The sighting mark of a floor saw. The operator stands behind the saw and steers this disc's edge along a chalk line.

- It sits on the end of a 10 mm steel rod, against a shoulder. From there a 6 mm threaded end stands out 15 mm and takes an M6 dome nut.
- A roller 76 mm in diameter runs on the same rod and rolls on the slab. The disc must not touch the slab.
- The line has to be read to within 2 mm.
- It is kicked, dropped and sprayed with slurry.
- 800 a year.

The roller holds the rod 38 mm above the slab. At 67 mm in diameter the disc's edge hangs 4.5 mm clear, close enough to read against a line without rubbing it out.

The rim tapers from 5 mm thick to an edge 2 mm wide, so the edge itself is no wider than the accuracy asked for. Inside the rim a 3 mm web joins it to a hub.

The hub is 8 mm thick, which leaves 7 mm of thread for the nut. It is 14 mm across, so the rod's shoulder bears fully on it. The 6.6 mm hole slips over the threaded end.

Acetal suits the job: it takes knocks, absorbs little water and doesn't rust. The disc is injection moulded, with the web set in from both faces to keep the walls fairly even.

The model, in FreeCAD:

```python
"""Pointer disc."""

import FreeCAD as App
import Part
from FreeCAD import Vector

DISC_D = 67
DISC_T = 8

r = DISC_D / 2

# (radius, z) corners
profile = [
    (3.3, 0),
    (6.8, 0),
    (7, 2.5),
    (21, 2.5),
    (22, 1.5),
    (r, 3),
    (r, 5),
    (22.5, 6.5),
    (21, 5.5),
    (7, 5.5),
    (6.8, DISC_T),
    (3.3, DISC_T),
]

points = [Vector(x, 0, z) for x, z in profile]
face = Part.Face(Part.makePolygon(points + [points[0]]))

result = face.revolve(Vector(0, 0, 0), Vector(0, 0, 1), 360)
Part.show(result)
```
